A sliding quill must not turn, and two switches must tell which end of its 25 mm stroke it has reached; one small part does both jobs. It screws into an M6 hole through the quill's 10 mm wall, on a flat 35.5 mm from the axis. It runs in a greased keyway 12.2 mm wide, whose flanks begin 38.5 mm from the axis. The inductive switches, 8 mm across with 1.5 mm range, face it 44.8 mm from the axis and 25 mm apart, and each may be on only within about 5 mm of its end. Allow for 10 Nm of twist on the quill. It is fitted with a socket from outside. Make 150 a year.

At about 40 mm from the axis, 10 Nm is a 250 N side force. In the 4.6 mm thread relief under the head that gives 15 MPa of shear. Bending counts for more: the force acts 6.5 mm above the relief's inner end, and 1.6 Nm there gives 170 MPa even if the seat under the head takes no share. Both are small for quenched and tempered 42CrMo4. The dog is turned from bar and blackened.

The round head is 12 mm across, with 0.2 mm of play in the keyway, and needs no lining up when the thread tightens. The relief lets it seat flat on the quill. The shank is 9 mm long, so it ends 1 mm short of the quill's bore.

A hexagon 5 mm across flats and 2.5 mm high is milled on top. It takes the socket and is the switches' target, 0.8 mm from their faces. Being so narrow, it should keep each switch on within roughly 4 mm of its end; this is to be tested.

CAD program (build123d, mm):

```python
"""Dog. Z is its own axis and points outward from the quill; z = 0 is its seat, 35.5 mm from the quill's axis."""

from build123d import *

EDGE = 0.5
BODY_D = 115
DOG_D, DOG_SEAT_R, DOG_R = 12, 35.5, 44  # the quill itself is over three times their range from the switches
DOG_THREAD_D, DOG_SHANK = 6, 9
DOG_HEX, DOG_HEX_H = 5, 2.5  # takes the socket, and is a target so narrow that each switch is on only near its end of the stroke


def rim(d, start, end, edge=EDGE):
    """A diameter with a chamfer at each end; a negative edge opens a bore."""
    return [(d - 2 * edge, start), (d, start + abs(edge)), (d, end - abs(edge)), (d - 2 * edge, end)]


DOG_H = DOG_R - DOG_SEAT_R
DOG_OUTSIDE = [*rim(DOG_THREAD_D, -DOG_SHANK, 0, 0.7)[:2], (DOG_THREAD_D, 0), *rim(DOG_D, 0, DOG_H - DOG_HEX_H)]
DOG_RELIEF = (DOG_THREAD_D - 1.4, -2, 2)


def half_section(outside, bore=None):
    """The face to revolve: between an outside and a bore, or the axis."""
    bore = bore or [(0, outside[0][1]), (0, outside[-1][1])]
    return Face(Wire.make_polygon([(d / 2, 0, z) for d, z in outside + bore[::-1]]))


def band(inner, outer, z, width):
    return half_section([(outer, z), (outer, z + width)], [(inner, z), (inner, z + width)])


def outer_groove(d, z, width):
    return band(d, BODY_D, z, width)


with BuildPart() as part:
    revolve(half_section(DOG_OUTSIDE))
    revolve(outer_groove(*DOG_RELIEF), mode=Mode.SUBTRACT)
    with BuildSketch(Plane.XY.offset(DOG_H)):
        RegularPolygon(DOG_HEX / 2, 6, major_radius=False)
    extrude(amount=-DOG_HEX_H)

result = part.part
```
